- Lower front cover of a bench instrument; technicians take it off to reach the electronics.
- Datum: on the bench, at the middle of the case's back; x forward, z up.
- Base plate: underside at z = 21, M4 threads at x = 460, y = 0 and ±70.
- Front feet at x = 444, y = ±140: an M8 nut, 13 mm across flats, under the base plate, and below it a pad 30 mm wide that reaches up to z = 9.
- Side covers end 0.5 mm behind an arc through (x, z) = (394, 17), (406.5, 108) and (415, 238). There they are 162 mm from the middle at the foot and 166 mm at z = 212. Joint: 1 mm.
- An upper band overhangs the cover. Its lower edge falls forward at 10° from x = 391, z = 208. Its inside front is at x = 492, and at x = 516 in the middle.
- The cover goes on and off with the band in place. No gap may show under the band.
- 300 a year.

The band stays on, so this cover has to tilt in from below and in front. Its top edge is therefore low: it falls from z = 212 near the side joints to 200 at the front, only a few millimetres above the band's lower edge. That alone would leave an open slot under the band, so a 3 mm flange runs forward from the top edge. It ends 1 mm short of the band's inside at the band's lower edge, which it has to pass; at its own height the band leans away, and the gap at the front is about 2.5 mm.

The flange also follows both sloping top edges back to the side joints, about 8 mm wide, and ends about 1 mm short of the band there too. If it started only at x = 463, where the top edge is level, a slot about 9 mm wide and 48 mm long would stay open on each side between cover and band, as far back as the side joints at x = 415.

It is ABS, injection moulded with 4 mm walls, 5 mm at the front of the raised strip, and painted. Sides and front lean by 1 to 2° for the mould, which draws downward. The side edges follow the arc, 0.5 mm ahead of it.

At the foot, a rim turns in under the base plate and takes three M4 screws from below. They are reached with the instrument's front drawn over the bench's edge, and none shows. A raised strip in the middle bulges forward.

The part in CadQuery (millimetres):

```python
"""Front cover."""

import math
import cadquery as cq

DEPTH = 525
WIDTH = 390
WALL = 4
FLANK_R, WIDEST_X = 2500, 130  # seen from above, every flank is an arc
NOSE_HALF = 68  # the raised strip down the middle of hood, band and base
SEAM_GAP = 1
BASE_Z, BASE_HALF, BASE_REAR, BASE_FRONT = 17, 176, 31, 464
BASE_DRAFT, BASE_REAR_LEAN, BASE_FRONT_LEAN = 1.8, 5, 1
BASE_SWEEP, BASE_NOSE, BASE_BULGE = 12, 481, 12
BASE_TOP, BASE_TOP_SEAM, BASE_TOP_FRONT = 238, 212, 200  # behind the band; the front cover is low enough to come out from under it
BASE_STEP_X, APRON_T, APRON_GAP = 462, 3, 1  # a flange on the front cover shuts the room under the ledge
BASE_SEAM = ((394, BASE_Z), (406.5, 108), (415, BASE_TOP))
FRONT_RIM_X = 453
BAND_Z = 208
BAND_FRONT = 500
BAND_FRONT_Z = 219
BAND_FRONT_LEAN = 6
KNEE_X = 391
UNDER_SLOPE = 10
CONSOLE_STEP = 12
PLATE_Z = BASE_Z + WALL
FRONT_SCREWS = [(460, y) for y in (-70, 0, 70)]


def tan(degrees):
    return math.tan(math.radians(degrees))


def flank(x, half):
    """Half the width at x of a plan whose widest place is half."""
    return half - FLANK_R + math.sqrt(FLANK_R**2 - (x - WIDEST_X) ** 2)


CLEAR = {2: 2.4, 3: 3.4, 4: 4.5, 5: 5.5, 8: 8.5}


def plan(z, rear, front, half, corner, sweep=0):
    """The case seen from above: straight back, arched flanks, a straight or swept front."""
    middle = (rear + front) / 2
    outline = (
        cq.Workplane("XY", origin=(0, 0, z))
        .moveTo(rear, flank(rear, half))
        .lineTo(rear, -flank(rear, half))
        .threePointArc((middle, -flank(middle, half)), (front, -flank(front, half)))
    )
    if sweep:
        outline = outline.threePointArc((front + sweep, 0), (front, flank(front, half)))
    else:
        outline = outline.lineTo(front, flank(front, half))
    wire = outline.threePointArc((middle, flank(middle, half)), (rear, flank(rear, half))).close().val()
    return wire.fillet2D(corner, wire.Vertices()) if corner else wire


def nose(z, rear, front, half, bulge, corner):
    """The middle strip seen from above, with its bulging front."""
    outline = (
        cq.Workplane("XY", origin=(0, 0, z))
        .moveTo(front, half)
        .lineTo(rear, half)
        .lineTo(rear, -half)
        .lineTo(front, -half)
        .threePointArc((front + bulge, 0), (front, half))
        .close()
    )
    return outline.val().fillet2D(corner, outline.vertices(">X").vals())


def loft(wires):
    return cq.Workplane(obj=cq.Solid.makeLoft(wires, True))


def across(points):
    """A side view's polygon, run across the case."""
    return cq.Workplane("XZ").polyline(points).close().extrude(300, both=True)


def tub(inset=0.0):
    """The grey base as one body; with an inset, the room inside it."""
    levels = (BASE_Z + inset, BASE_TOP + 20)
    body = loft([plan(z, BASE_REAR + inset - (z - BASE_Z) * tan(BASE_REAR_LEAN), BASE_FRONT - inset + (z - BASE_Z) * tan(BASE_FRONT_LEAN),
                      BASE_HALF - inset + (z - BASE_Z) * tan(BASE_DRAFT), max(3 - inset, 1), BASE_SWEEP) for z in levels])
    strip = loft([nose(z, BASE_FRONT - 20, BASE_NOSE - inset + (z - BASE_Z) * tan(BASE_FRONT_LEAN), NOSE_HALF - 3 - inset + (z - BASE_Z) * tan(BASE_FRONT_LEAN),
                       BASE_BULGE - inset / 4, max(3 - inset, 1)) for z in levels])
    return body.union(strip)


def band_front(z):
    return BAND_FRONT + (z - BAND_FRONT_Z) * tan(BAND_FRONT_LEAN)


def ahead_of_seam(gap):
    """All that lies ahead of the base's curved seam, by a gap."""
    start, middle, end = [(x + gap, z) for x, z in BASE_SEAM]
    arc = cq.Edge.makeThreePointArc(*[cq.Vector(x, 0, z) for x, z in (start, middle, end)])
    low = arc.startPoint() - arc.tangentAt(0) * 40
    high = arc.endPoint() + arc.tangentAt(1) * 40
    return (
        cq.Workplane("XZ")
        .moveTo(low.x, low.z)
        .lineTo(*start)
        .threePointArc(middle, end)
        .lineTo(high.x, high.z)
        .lineTo(560, high.z)
        .lineTo(560, low.z)
        .close()
        .extrude(300, both=True)
    )


def over_base():
    return across([(-40, BASE_TOP), (404, BASE_TOP), (412, BASE_TOP_SEAM), (BASE_STEP_X, BASE_TOP_FRONT), (560, BASE_TOP_FRONT), (560, 320), (-40, 320)])


def front_opening():
    return loft([plan(z, 300, FRONT_RIM_X + (z - BASE_Z) * tan(3), BASE_HALF - WALL - 1 + (z - BASE_Z) * tan(3), 0) for z in (BASE_Z, PLATE_Z + 1)])


APRON_X = band_front(BAND_Z - (DEPTH - KNEE_X) * tan(UNDER_SLOPE)) - WALL - APRON_GAP  # it passes the band's lowest edge
APRON_NOSE, APRON_BULGE = APRON_X + CONSOLE_STEP, DEPTH - BAND_FRONT - CONSOLE_STEP - 1

APRON_REAR = 408  # a little behind the side joints, where the flange is trimmed with the cover's side edges

z, inset = BASE_TOP_FRONT - 2 * APRON_T, WALL + APRON_GAP
# its underside follows the cover's top edge, level in front and sloping at the sides
apron, apron_nose = [
    cq.Workplane(obj=outline).toPending().extrude(BASE_TOP - z)
    for outline in (plan(z, APRON_REAR, APRON_X, WIDTH / 2 - inset, 3), nose(z, BASE_FRONT, APRON_NOSE, NOSE_HALF - inset, APRON_BULGE, 3))
]
apron = apron.union(apron_nose).intersect(over_base().translate((0, 0, -APRON_T)))

cover = tub().union(apron)
for room in (tub(WALL), over_base(), front_opening()):
    cover = cover.cut(room)
cover = cover.intersect(ahead_of_seam(SEAM_GAP / 2))
screw_holes = cq.Workplane("XY", origin=(0, 0, BASE_Z)).pushPoints(FRONT_SCREWS).circle(CLEAR[4] / 2).extrude(WALL)

result = cover.cut(screw_holes)
```
